A wheel's stub axle is pressed up against a fixed block under a robot. I need the part that does the pressing; there are two per robot, 300 a year.

Datum: the axle's centre line, z up. The axle is 16 mm in diameter and round on its lower side. The block's lower face is at z −1.5, and its footprint is 44 across the axle by 42 along it, with 8 mm corner radii.

Four M8 x 80 bolts come from below, spaced 28 across and 22 along, and are tightened to 10 N m (about 6.2 kN each). From the block's lower face to the far end of their nuts is 58 mm.

A threshold puts a 44 N m moment on the clamp, tilting the axle lengthwise. The clamp must grip the axle, not close on the block. Floors are mopped, and the wheel comes off for service.

The bolts fix the height. Of their 80 mm, 58 are used above the block's face, which leaves 22. I split that into 21 mm of saddle and a 1 mm gap, so the nuts are fully engaged and all 25 kN passes through the axle.

The seat is a 16 mm round groove, 5.5 mm deep, with a 0.5 mm lead-in. That leaves 15.5 mm under the axle. Taking the axle as a line load, the bolts bend this section with 12.5 kN × 14 mm = 175 N m. Over 42 mm of length that is 104 MPa, which 6061-T6 carries.

Full length also matters for tilt: evenly pressed over 42 mm, 25 kN holds until 25 × 42 / 6 = 175 N m, four times the threshold's moment.

It is milled from bar: outline, four 9 mm holes and groove from one side, then faced to thickness. Bare aluminium stands the mopping.

CAD program (build123d, mm):

```python
"""Saddle.

The origin lies in the middle of its lower face, 23.5 mm below the axle's centre line; z is up and the axle runs along y.
AXLE_Z, BLOCK_Z and SADDLE_Z are heights above the floor.
"""

from math import sqrt
from build123d import *

CLEAR = {3: 3.4, 4: 4.5, 5: 5.5, 6: 6.6, 8: 9, 12: 13}  # ISO 273 clearance holes
SIDES = (-1, 1)  # either side of the middle
TYRE_D = 175
AXLE_Z = TYRE_D / 2
LEAD_IN = 0.5  # chamfer at seats and shaft ends
AXLE_D = 16
AXLE_FLAT = 13.5
CLAMP_L, CLAMP_W, CLAMP_R, BOLT_DX, BOLT_DY = 44, 42, 8, 28, 22
CHANNEL_DEPTH = 7
SADDLE_GAP = 1
SADDLE_T = 21
BLOCK_Z = AXLE_Z + AXLE_FLAT - AXLE_D / 2 - CHANNEL_DEPTH
SADDLE_Z = BLOCK_Z - SADDLE_GAP - SADDLE_T
SADDLE_MOUTH = 2 * sqrt((AXLE_D / 2) ** 2 - (AXLE_Z - SADDLE_Z - SADDLE_T) ** 2) + 2 * LEAD_IN
CLAMP_HOLES = [(x * BOLT_DX / 2, y * BOLT_DY / 2) for x in SIDES for y in SIDES]


def pierced(width, height, radius, holes):
    """A rounded rectangle with round holes: holes is a list of (diameter, places)."""
    with BuildSketch() as blank:
        RectangleRounded(width, height, radius)
        for d, places in holes:
            with Locations(*places):
                Circle(d / 2, mode=Mode.SUBTRACT)
    return blank.sketch


with BuildPart() as saddle:
    extrude(pierced(CLAMP_L, CLAMP_W, CLAMP_R, [(CLEAR[8], CLAMP_HOLES)]), SADDLE_T)
    with Locations((0, 0, AXLE_Z - SADDLE_Z)):
        Cylinder(AXLE_D / 2, CLAMP_W, rotation=(90, 0, 0), mode=Mode.SUBTRACT)
    with BuildSketch(Plane.XZ), Locations((0, SADDLE_T)):  # lead-in
        Trapezoid(SADDLE_MOUTH, 3 * LEAD_IN, 45, align=(Align.CENTER, Align.MIN), rotation=180)
    extrude(amount=CLAMP_W, both=True, mode=Mode.SUBTRACT)

result = saddle.part
```
